Two of these iron cores, each 22 mm long, sit end to end on a 24.03 mm js6 steel shaft and carry a servo motor's magnets, eight to a core. The magnets are 21.9 mm long and span 40° each, with inner faces of 20.05 mm radius and edges 1.2 mm thick; they are glued on from outside and must be evenly spaced. To smooth the torque, the poles of one core must stand 7.5° from those of the other, and one design has to serve in both places. Each core passes on half of the 8.36 N m peak and turns at up to 6000 rpm; 120,000 a year.

Ribs, a dog and a pit on a plain ring are what a powder press makes in one stroke, so the core is pressed and sintered in copper steel, then bored and reamed to 24 mm H6. On the shaft's js6 seat that gives 0.010 to 0.037 mm of press. I estimate 33 N m at the loosest, still to be tested, against 4.2 N m needed. No key is wanted.

The outside is 40 mm, which leaves 0.05 mm for glue under the magnets. Eight ribs, 1.5 mm wide and 0.8 mm high, space them, and stay below the magnets' 1.2 mm edges.

The dog is 3.5 mm across and 1.2 mm high, at 16 mm radius, in the middle of the 8 mm wall. Dog and pit lie 3.75° off a rib. When the second core is turned over, its offset points the other way, and the two add up to 7.5° without any jig.

The model, in CadQuery:

```python
"""Rotor core."""

import math
import cadquery as cq

LEAD_IN = 0.4
STACK = 44
CORE_SEAT_D = 24
POLES, STAGGER = 8, 7.5
ROW_LENGTH = STACK / 2
CORE_D, CORE_RIB_W, CORE_RIB_H = 40, 1.5, 0.8
DOG_R, DOG_D, DOG_H, DOG_DRAFT, DOG_PLAY = 16, 3.5, 1.2, 10, 0.1


def polar(r, angle):
    return r * math.cos(math.radians(angle)), r * math.sin(math.radians(angle))


rib = (
    cq.Workplane("XY")
    .rect(2 * CORE_RIB_H, CORE_RIB_W)
    .extrude(ROW_LENGTH)
    .edges("|Z")
    .fillet(0.3)
    .val()
)
ribs = cq.Workplane("XY").polarArray(CORE_D / 2, 0, 360, POLES).eachpoint(lambda loc: rib.moved(loc))

# The press fit, H6 on a js6 seat, carries the torque.
core = (
    cq.Workplane("XY")
    .circle(CORE_D / 2)
    .circle(CORE_SEAT_D / 2)
    .extrude(ROW_LENGTH)
    .edges("%CIRCLE")
    .edges(cq.selectors.RadiusNthSelector(0))
    .chamfer(LEAD_IN)
)
for one_rib in ribs.vals():
    core = core.union(cq.Workplane(obj=one_rib))

# Dog and pit lie half the stagger off a rib, so a second core that is turned over stands off by the whole stagger.
top = cq.Workplane("XY", origin=(0, 0, ROW_LENGTH))
dog = top.moveTo(*polar(DOG_R, STAGGER / 2 + 90)).circle(DOG_D / 2).extrude(DOG_H, taper=DOG_DRAFT)
pit = (
    cq.Workplane("XY", origin=(0, 0, ROW_LENGTH))
    .moveTo(*polar(DOG_R, STAGGER / 2 - 90))
    .circle((DOG_D + DOG_PLAY) / 2)
    .extrude(-DOG_H - 2 * DOG_PLAY, taper=DOG_DRAFT)
)

result = core.union(dog).cut(pit)
```
